End stop for the slewing axis of a robot arm.

- It stands upright in a cast aluminium boss: 22 mm H7 hole, 30 mm deep, 130 mm from the slewing axis. Heights count from the hole's mouth.
- A lug on the turning column meets it from either side, between heights 19.5 and 36 mm.
- A polyurethane buffer, 22 mm outside and 24 mm long, is glued on its upper end and must cover the lug's height. The buffer's bore follows this part.
- The drive may press against it with 395 N m, without lasting harm.
- In a crash at full speed about 100 J arrive. The stop may be ruined then, the casting may not.
- One per arm, 300 a year.

The pin has to be strong under the drive and weak in a crash, so it has two diameters. The neck is 12 mm. At 395 N m the lug pushes with 395/0.13 = 3.0 kN, 25 mm above the neck's weakest section: 77 N m, or about 450 MPa. Tempered 42CrMo4 yields at about 750 MPa, so the neck springs back.

In a crash it bends. The neck turns plastic at 12³/6 × 750 = 216 N m, and 100 J then bend it by 0.46 rad, or 27°. The 22 mm foot is six times as strong and stays straight in its hole.

It is turned from bar that is bought tempered. The foot is drawn 0.04 mm over size for a press fit, with a 2 mm taper to start it. A 2.5 mm radius joins neck and foot where the bending is worst. The neck is 40 mm tall, so the buffer covers heights 16 to 40 mm.

The part in CadQuery (millimetres):

```python
"""Stop pin."""

import math
import cadquery as cq

LEAD_IN = 0.5
STOP_PIN = {"J1": (12, 40, 22, 30), "J3": (10, 39.5, 16, 36)}  # diameter and length of neck and foot
STOP_PIN_PRESS = 0.04
STOP_ROOT = 2.5


def polar(r, angle):
    return r * math.cos(math.radians(angle)), r * math.sin(math.radians(angle))


def stop_pin_lines(joint):
    (neck_d, free, foot_d, seat), c = STOP_PIN[joint], LEAD_IN
    foot, neck = (foot_d + STOP_PIN_PRESS) / 2, neck_d / 2
    root = [(neck + STOP_ROOT + r, STOP_ROOT + z) for r, z in (polar(STOP_ROOT, a) for a in range(270, 179, -15))]
    return [(foot - c, -seat), (foot, 2 - seat), (foot, 0), *root, (neck, free - c), (neck - c, free)], [(0, -seat), (0, free)]


joint = "J1"
outside, inside = stop_pin_lines(joint)

result = (
    cq.Workplane("XZ")
    .polyline(outside + inside[::-1])
    .close()
    .revolve(360, (0, 0), (0, 1))
)
```
